Rear half of a humanoid's chest cover, worn under a jacket. 50 a year.

Datum: midpoint between the shoulders; x left, y rear, z up.
- Front half: meets it at y = 0; outside 246 mm wide, z = −163 to 50.
- Frame panel: face at y = 47, M3 threads at x = ±84, z = −28 and 30.
- Frame floor: 212 mm wide, rear edge at y = 45, z = −124 to −118.
- Battery: slides out rearwards, 226 mm wide over its ears, z = −118 to −42. A separate lid closes this opening and is screwed to the ears.
- Switch box: 132 × 36 mm, centred at z = −142, seat at y = 92.5, two screws 118 mm apart driven from inside, cables through its middle. It carries the emergency stop at x = 0, which is struck by hand.
- Shoulder links: pass the sides and turn about y = z = 0, within a radius of 47 mm.
- Neck cover: 82 mm across, through the top.
- Lifting eyes: x = ±84, y = 25, collars 20 mm.
- Air moved by two 40 mm fans at the chest's front, at x = ±72, z = 0, must pass.
- Jacket lining: y = 105 at z = 0, y = 95 at the top.

This is a large, thin shell with openings on nearly every side. Its one real load is a hand that strikes the emergency stop. At 50 a year I print it in resin and paint it. Its wall is about 1.6 mm on the flats, and the top is 2 mm.

The battery decides the back. An opening 226 mm wide in a cover 246 mm wide would end inside the rounded corners and leave two weak strips. So it runs right round both corners, from y = 61.7 rearwards and from z = −121.3 to −38.7.

Four 10 mm posts reach the panel at y = 47. The M3 heads sit deep inside them on 3 mm of resin.

Under the switch box the skin thickens to a 9 mm seat, with a 104 × 24 mm window for cables and a screw hole at each end.

Two ribs carry the blow on the emergency stop. All four posts stand above the lid, so without the ribs the seat hangs on two strips of skin, 17.6 × 1.6 mm, between the lid and the shoulder openings: a blow of 100 N, 106 mm below them, gives 10,600 N mm on 165 mm³, or 64 N/mm², and printing resin breaks at about 50. The front half's thin edge may slip past and can't be counted on. So the ribs, 10 mm wide at x = ±60, run from the seat forward to y = 45.3 and from z = −135 to −120, and the frame's floor takes the blow. It lands up to 22 mm below the place where they bear, and the thin skin beside the seat would let the seat tilt. So each rib also has a toe, which slips under the floor as the cover slides on from behind, and reaches to y = 35. Even if the strips took all of that tilt, 2,200 N mm would load them to only 13 N/mm².

The neck gets half of an 86 mm hole, which leaves 2 mm round it, and each lifting eye a 30 mm hole. The sides are open to y = 52 round the shoulders. Five slots of 36 × 4 mm behind each fan let the air through.

The part in build123d (millimetres):

```python
"""Chest cover back."""

import math
from bisect import bisect
from collections import namedtuple
from dataclasses import dataclass
from functools import cache
from itertools import accumulate
from build123d import *

X, Y, Z = Vector(1, 0, 0), Vector(0, 1, 0), Vector(0, 0, 1)
UP = (Align.CENTER, Align.CENTER, Align.MIN)
FAR = 400  # a cut that runs right through
CHEST_X = 113
SHOULDER_Z = 1368
Thread = namedtuple("Thread", "pitch drill clear head key sink")  # ISO 261 coarse, ISO 273 medium, ISO 4762 head
THREAD = {
    2: Thread(0.4, 1.6, 2.4, 3.8, 1.5, 4.4), 2.5: Thread(0.45, 2.05, 2.9, 4.5, 2, 5.2), 3: Thread(0.5, 2.5, 3.4, 5.5, 2.5, 6.2),
    4: Thread(0.7, 3.3, 4.5, 7, 3, 7.6), 5: Thread(0.8, 4.2, 5.5, 8.5, 4, 9.2), 6: Thread(1, 5, 6.6, 10, 5, 11),
}
SHIM = 0.2  # chosen at assembly in steps of 0.01, so that each ring of an output bearing is nipped by 0.01 when disc and link are down on their seats
GAP = 1  # between two links at a module
Gear = namedtuple("Gear", "ratio rated peak od width pcd screw cup pitch_d boss bore boss_pcd boss_screw grams")
Motor = namedtuple("Motor", "stack length gap_d air bore rim slots torque rpm grams")
Roller = namedtuple("Roller", "bore od width pitch_d grams")
Ball = namedtuple("Ball", "name bore od width land")
Bolts = namedtuple("Bolts", "count thread pcd")
Dowels = namedtuple("Dowels", "d length at")  # two, opposite each other
Drive = namedtuple("Drive", "d hole bolts cover_d socket plug_w room")
BOARD_T = 1.6
COVER_WALL = 1.3
LIP = 1.2
CLAMP_T = 2
CLAMP_SPIGOT = 1.5
WASHER_ROOM = 0.6
SPIGOT = 2
ENCODER_T = 1.5
ENCODER_GAP = 0.5
BRAKE_ROOM = 11
LARGE_DRIVE = Drive(56, 15, Bolts(3, 2.5, 48), 59.6, (13, 25), 10, 6.5)


@dataclass(eq=False)
class Module:
    """A joint module. Its output face lies on z = 0; motor and drive follow toward +z."""
    size: int
    od: float
    gear: Gear
    motor: Motor
    roller: Roller
    ball: Ball
    mount: Bolts
    output: Bolts
    dowels: Dowels
    spline_screws: int
    flange_d: float
    pilot_d: float
    seal_d: float
    tube: tuple
    ring: tuple
    pad: tuple
    shield_t: float
    rear_screw: float
    drive: Drive
    brake: bool = False

    def __post_init__(self):
        gear, motor, ball = self.gear, self.motor, self.ball
        self.name = f"{self.size}B" if self.brake else f"{self.size}"
        self.front = GAP + self.ring[1]
        self.roller_z = self.front - SPIGOT + SHIM
        self.clamp_z = self.roller_z + self.roller.width
        self.cup_z = self.clamp_z + SHIM + CLAMP_T
        self.hub_z = self.clamp_z + SHIM - CLAMP_SPIGOT
        self.boss_t = min(gear.boss_screw, 5)
        self.boss_grip = self.cup_z + self.boss_t - self.hub_z
        self.tube_seat = self.tube[0] - (self.tube[0] - self.tube[1]) / 5
        self.spline_z = self.cup_z + gear.cup
        self.shield_z = self.spline_z + gear.width
        self.winding = (motor.length - motor.stack) / 2
        self.stack_z = self.shield_z + self.shield_t + gear.screw + 1 + self.winding
        self.brake_z = self.stack_z + motor.stack + self.winding + 1
        self.hub_d = ball.od + 3.5
        self.rear = self.brake_z + (BRAKE_ROOM + SPIGOT) * self.brake + 2.5 * (self.hub_d > motor.bore)
        self.back = self.rear + self.shield_t
        self.ball_z = (self.shield_z + LIP, self.back - LIP - WASHER_ROOM - ball.width)
        self.encoder_z = [self.back + ENCODER_GAP + k * (ENCODER_T + ENCODER_GAP) for k in range(3)]
        self.board_z = self.encoder_z[2] + ENCODER_T
        self.socket_z = self.board_z + BOARD_T + 3.8
        self.length = self.board_z + BOARD_T + self.drive.room + COVER_WALL
        self.spline = Bolts(self.spline_screws, gear.screw, gear.pcd)
        self.boss = Bolts(self.output.count, gear.boss_screw, gear.boss_pcd)
        self.rear_bolts = Bolts(3, self.rear_screw, (self.od + gear.od) / 2)


BALL_6802 = Ball("6802", 15, 24, 5, 17.9)
M17 = Module(17, 68, Gear(100, 24, 54, 60, 6.5, 54, 3, 21.4, 43.2, 27.2, 12, 19, 5, (75, 30, 34)),
             Motor(10, 19, 43, 0.6, 33, 1.8, 18, 0.5, 4000, (68, 70, 54)), Roller(30, 55, 10, 42.1, (71, 49)), BALL_6802,
             mount=Bolts(6, 3, 61.5), output=Bolts(6, 4, 23), dowels=Dowels(4, 8, (14.5, 0)), spline_screws=12, flange_d=38, pilot_d=14, seal_d=45, tube=(10, 8),
             ring=(36, 6), pad=(19, 6), shield_t=2, rear_screw=2, drive=LARGE_DRIVE)


def frame(origin, z_dir=Z, x_dir=None):
    return Plane(origin=origin, z_dir=z_dir, x_dir=x_dir or (Y if abs(Vector(z_dir).X) > 0.9 else X))


CHEST_T = 6
CHEST_Y = 45
PANEL_T = 2
CHEST_IN = CHEST_X - M17.front
PANEL_X = CHEST_IN + CHEST_T / 2
BATTERY_SCREW_Z = 1290
FAN_X = 72
POD = (132, 36)
POD_Y = (92.5, 134)
POD_Z = 1226
POD_SEAT = 9
POD_SCREWS = [(-59, 0), (59, 0)]
CHEST_Z = 1244  # underside of the frame's floor
RIB_X, RIB_W, RIB_Z, RIB_TOE = 60, 10, (1233, 1248), 35  # the ribs that lead a blow on the emergency stop into the frame's floor
HATCH_Y, HATCH_Z = 62, (1247, 1329)  # the hatch wraps round both rear corners
LIFTING_EYES = [(-84, 25), (84, 25)]
CHEST_COVER_SCREWS = [(x, z) for x in (-84, 84) for z in (1340, 1398)]
WALL, SEAM = 2, 0.3
WRIST_COVER = (41, 60)
CHEST_ROWS = [(1205, -108, 108, -86, 88, 4), (1245, -123, 123, -98, 92, 5), (1340, -123, 123, -97, 94, 5), (1400, -123, 123, -78, 90, 5), (1418, -121, 121, -70, 86, 5)]


def polygon(plane, points, radius=0):
    with BuildSketch(plane) as sketch:
        with BuildLine():
            Polyline(*points, close=True)
        make_face()
        if radius:
            fillet(sketch.vertices(), radius)
    return sketch.sketch


def slab(plane, points, start, end, radius=0, mode=Mode.ADD):
    extrude(polygon(plane.offset(start), points, radius), end - start, dir=plane.z_dir, mode=mode)


def oblong(xs, ys):
    return [(xs[0], ys[0]), (xs[1], ys[0]), (xs[1], ys[1]), (xs[0], ys[1])]


def both(half):
    return -half, half


def block(xs, ys, zs, radius=0, mode=Mode.ADD):
    slab(Plane.XY, oblong(xs, ys), *zs, radius, mode)


def rounds(plane, points, d, start, end, mode=Mode.ADD):
    """Cylinders along the plane's normal."""
    with Locations(*[plane.location * Pos(x, y, min(start, end)) for x, y in points]):
        Cylinder(d / 2, abs(end - start), align=UP, mode=mode)


def holes(plane, points, d, start=-FAR, end=FAR):
    rounds(plane, points, d, start, end, Mode.SUBTRACT)


CENTRE = [(0, 0)]


def half_outline(row, way, count, folds=0):
    """Points at even steps on the rear or the front half of a section, a full ellipse. Cloth has folds of that depth."""
    z, x0, x1, y0, y1, n = row
    turns = [k * math.pi / 200 for k in range(201)]
    fine = [(way * (x1 - x0) / 2 * math.copysign(abs(math.cos(t)) ** (2 / n), math.cos(t)), way * (y1 - y0) / 2 * round(math.sin(t), 9) ** (2 / n)) for t in turns]
    run, points = [0, *accumulate(map(math.dist, fine, fine[1:]))], []
    for k in range(count + 1):
        i = min(bisect(run, run[-1] * k / count) - 1, 199)
        point = Vector(fine[i]) + (Vector(fine[i + 1]) - Vector(fine[i])) * ((run[-1] * k / count - run[i]) / (run[i + 1] - run[i]))
        t = math.pi * k / count
        wave = folds * math.sin(t) * (math.sin(9 * t + way * z / 95) + 0.7 * math.sin(14 * t - z / 48) * math.sin(z / 130))
        points.append(Vector((x0 + x1) / 2, (y0 + y1) / 2, z) + point + point.normalized() * wave)
    return points, run[-1] / count


def outline(row, count=12):
    edges = []
    for way in (1, -1):
        points, step = half_outline(row, way, count)
        edges.append(Edge.make_spline(points, [Y * (s * way * step) for s in (1, -1)], parameters=list(range(count + 1)), scale=False))
    return Wire(edges)


def even(rows, count):
    """Rows at even steps, on curves through the given ones that never overshoot them."""
    steps = [math.hypot(b[0] - a[0], max(abs(v - u) for u, v in zip(a[1:5], b[1:5]))) for a, b in zip(rows, rows[1:])]
    rates = [[(v - u) / h for u, v in zip(a, b)] for a, b, h in zip(rows, rows[1:], steps)]
    slopes = [rates[0], *([2 * p * q / (p + q) if p * q > 0 else 0 for p, q in zip(a, b)] for a, b in zip(rates, rates[1:])), rates[-1]]
    starts = [0, *accumulate(steps)]
    for i in range(count):
        s = i * starts[-1] / (count - 1)
        k = min(bisect(starts, s) - 1, len(steps) - 1)
        t, h = (s - starts[k]) / steps[k], steps[k]
        yield [(1 + 2 * t) * (1 - t) ** 2 * a + t * (1 - t) ** 2 * h * p + t * t * (3 - 2 * t) * b + t * t * (t - 1) * h * q
               for a, b, p, q in zip(rows[k], rows[k + 1], slopes[k], slopes[k + 1])]


def sections(rows, zero, wall, ends, count=22):
    """Even rows with the height zero at z = 0. With a wall: those of the room inside, its ends moved along z."""
    rows = list(even(rows, count))
    inner = []
    for k, row in enumerate(rows):
        before, after = rows[max(k - 1, 0)], rows[min(k + 1, len(rows) - 1)]
        slopes = [(after[i] - before[i]) / (after[0] - before[0]) * (-1) ** i for i in range(1, 5)]
        rise = wall * math.sin(math.atan(min(slopes, key=abs))) * (0 < k < len(rows) - 1)
        sides = [row[i] - (-1) ** i * min(wall * math.hypot(1, s) - rise * s, 2 * wall, key=abs) for i, s in zip(range(1, 5), slopes)]
        inner.append([row[0] + rise - zero, *sides, row[5]])
    inner[0][0] += ends[0]
    inner[-1][0] += ends[1]
    return inner


def sculpt(rows, zero, wall=0, ends=(0, 0), **count):
    """A smooth solid through the rows."""
    return Solid.make_loft([outline(row) for row in sections(rows, zero, wall, ends, **count)])


def part_of(whole, xs=both(FAR), ys=both(FAR), zs=both(2 * FAR)):
    with BuildPart() as part:
        add(whole)
        block(xs, ys, zs, mode=Mode.INTERSECT)
    return part.part


@cache
def chest_shell():
    """About the shoulders' axis"""
    screws, face = [(x, z - SHOULDER_Z) for x, z in CHEST_COVER_SCREWS], CHEST_Y + PANEL_T
    battery, pod = [(x, BATTERY_SCREW_Z - SHOULDER_Z) for x in both(PANEL_X)], frame((0, POD_Y[0], POD_Z - SHOULDER_Z), Y)
    with BuildPart() as room:
        add(sculpt(CHEST_ROWS, SHOULDER_Z, WALL - 0.4, (-0.5, -WALL)))
        for way in (-1, 1):
            holes(Plane.XZ, screws + battery * (way < 0), 10, way * face, way * FAR)
    with BuildPart() as shell:
        add(sculpt(CHEST_ROWS, SHOULDER_Z))
        add(room.part, mode=Mode.SUBTRACT)
        slab(pod, pod_outline(), -POD_SEAT, 0, 8)
        slab(pod, oblong(both(POD_SCREWS[1][0] - 7), both(12)), -2 * POD_SEAT, 0, 5, Mode.SUBTRACT)
        holes(pod, POD_SCREWS, THREAD[3].clear, -POD_SEAT, 0)
        holes(pod, POD_SCREWS, THREAD[3].sink, -2 * POD_SEAT, -2.5)
        holes(Plane.XY, LIFTING_EYES, 30, 0, FAR)
        holes(Plane.XY, CENTRE, 2 * WRIST_COVER[0] + 4, 0, FAR)
        for way in (-1, 1):
            slab(Plane.YZ, oblong(both(52), (-52, FAR)), *sorted((way * CHEST_IN, way * FAR)), 40, Mode.SUBTRACT)
            holes(Plane.XZ, screws + battery * (way < 0), THREAD[3].sink + 0.4, way * (face + 3), way * FAR)
            for x in both(FAN_X):
                for z in (-14, -7, 0, 7, 14):
                    slab(Plane.XZ, oblong((x - 18, x + 18), (z - 2, z + 2)), *sorted((way * face, way * FAR)), mode=Mode.SUBTRACT)
        holes(Plane.XZ, screws, THREAD[3].clear)
        holes(Plane.XZ, battery, THREAD[3].clear, -FAR, 0)
    return shell.part


def hatch_room(play):
    """The part of the chest's skin that is the hatch, and its posts."""
    low, high = below_shoulder(HATCH_Z)
    with BuildPart() as room:
        slab(Plane.YZ, oblong((HATCH_Y - play, FAR), (low - play, high + play)), -FAR, FAR, 3 + play)
        block(both(CHEST_X + WALL), (CHEST_Y, HATCH_Y), (low + 10, high - 10))
    return room.part


def pod_outline(play=0):
    return oblong(both(POD[0] / 2 + play), both(POD[1] / 2 + play))


def below_shoulder(zs):
    return [z - SHOULDER_Z for z in zs]


def rib_outline():
    """Side view of a rib: it runs from the switch box's seat to the rear edge of the frame's floor, and its toe reaches under the floor."""
    low, under, high = below_shoulder((RIB_Z[0], CHEST_Z - SEAM, RIB_Z[1]))
    face, seat = CHEST_Y + SEAM, POD_Y[0] - POD_SEAT + 1
    return [(RIB_TOE, low), (seat, low), (seat, high), (face, high), (face, under), (RIB_TOE, under)]


front = False

with BuildPart() as cover:
    add(part_of(chest_shell(), ys=(-FAR, -SEAM) if front else (0, FAR)))
    if not front:
        add(hatch_room(SEAM), mode=Mode.SUBTRACT)
        for x in both(RIB_X):
            slab(Plane.YZ, rib_outline(), x - RIB_W / 2, x + RIB_W / 2)

result = cover.part
```
